Two lanes of extinguishing balls hang under a drone, and they must not sway sideways. This part ties them to the rack's top plate, near its rear edge. It stands upright across the rack. Measure from the centre plane and down from the top plate's underside.

- Four 6 mm lane rods pass through it at ±21.4 and ±134.6 mm, 70.3 mm down. They slope 7 degrees to the horizontal.
- Two blocks under the top plate offer M3 threads 5 mm down, in pairs 16 mm apart centred on ±100 mm.
- Balls of up to 152 mm roll beneath, centred on ±78 mm and about 129 mm down.

The balls' sideways push is about 35 N. One per aircraft, 200 a year, and grams count.

All the forces lie in one upright plane, so a flat sheet will do: 2 mm phenolic laminate, routed in one pass round its outline and holes.

A band 288 mm wide crosses both lanes, and two ears 28 mm wide rise from it to the threaded blocks. Two arches of 78 mm radius let the balls pass and leave about 21 mm of band above each.

The rod holes are 6.3 mm. A 6 mm rod at 7 degrees needs that through a 2 mm sheet: 6.05 mm for the slanted section and 0.25 mm for the slope across the thickness. The fit is therefore close enough to stop sway.

The rods run so near the balls that each hole breaks into its arch. The opening is about 4.2 mm wide, narrower than the rod, which can't slip out. The rods are threaded through endways.

The part in build123d (millimetres):

```python
"""Rack brace. Drawn in the aircraft's (x, z): the sketch's y counts up from the floor, and the top plate's underside lies at y = 310. The four upper rods pass through it, so the lanes can't sway."""

import math
from build123d import *

CLEAR = {3: 3.4, 4: 4.5, 5: 5.5}  # clearance holes
DECK_Z = 318
BALL_Y = -120
BALL_Z = 156
LANE_X = 78
SLOPE = 7
HEADROOM = 2  # the upper half of each lane stands so much higher, for a ball that is over size
ROD_R = 80
NUT_H = 5
RACK_T = 3
RACK_TOP_Z = DECK_Z - NUT_H - RACK_T
RACK_TOP_Y = 80
BLOCK = (10, 28, 10)
BLOCK_PITCH = 16
BRACE_T, BRACE_W, BRACE_BAND, BRACE_EAR_X, BRACE_ARCH, BRACE_HOLE = 2, 288, (-9, 42), 100, 156, 6.3  # the band's edges count from the upper rods


def sin(degrees):
    return math.sin(math.radians(degrees))


def cos(degrees):
    return math.cos(math.radians(degrees))


def tan(degrees):
    return math.tan(math.radians(degrees))


def turn(point, degrees):
    return (point[0] * cos(degrees) - point[1] * sin(degrees), point[0] * sin(degrees) + point[1] * cos(degrees))


def outline(corners, radius=0):
    """A face through corners (x, y) or (x, y, radius)."""
    with BuildSketch() as face:
        with BuildLine():
            Polyline(*[c[:2] for c in corners], close=True)
        make_face()
        for c in corners:
            if r := c[2] if len(c) > 2 else radius:
                fillet(face.vertices().sort_by_distance((c[0], c[1], 0))[0], r)
    flat = face.sketch.faces()[0]
    return flat if flat.normal_at().Z > 0 else -flat


RODS = [(s * LANE_X + dx, w + HEADROOM * (w > 0)) for s in (-1, 1) for dx, w in (turn((ROD_R, 0), a) for a in (45, 135, 225, 315))]
BRACE_BLOCKS = [(s * BRACE_EAR_X, RACK_TOP_Y - BLOCK[0] / 2) for s in (-1, 1)]
BRACE_SCREWS = [(x + k * BLOCK_PITCH / 2, RACK_TOP_Z - BLOCK[2] / 2) for x, _ in BRACE_BLOCKS for k in (-1, 1)]

level = lambda w: BALL_Z + (RACK_TOP_Y + BRACE_T / 2 - BALL_Y) * tan(SLOPE) + w / cos(SLOPE)
rods = [(x, level(w)) for x, w in RODS if w > 0]
(low, high), inner, outer = (rods[0][1] + edge for edge in BRACE_BAND), BRACE_EAR_X - BLOCK[1] / 2, BRACE_EAR_X + BLOCK[1] / 2
half = [(BRACE_W / 2, low, 2), (BRACE_W / 2, low + 18, 12), (outer, high, 12), (outer, RACK_TOP_Z, 2), (inner, RACK_TOP_Z, 2), (inner, high, 8)]
with BuildPart() as part:
    with BuildSketch():
        add(outline(half + [(-x, z, r) for x, z, r in reversed(half)]))
        with Locations((-LANE_X, level(HEADROOM)), (LANE_X, level(HEADROOM))):
            Circle(BRACE_ARCH / 2, mode=Mode.SUBTRACT)
        with Locations(*rods):
            Circle(BRACE_HOLE / 2, mode=Mode.SUBTRACT)
    extrude(amount=BRACE_T)
    with Locations(*BRACE_SCREWS):
        Hole(CLEAR[3] / 2)

result = part.part
```
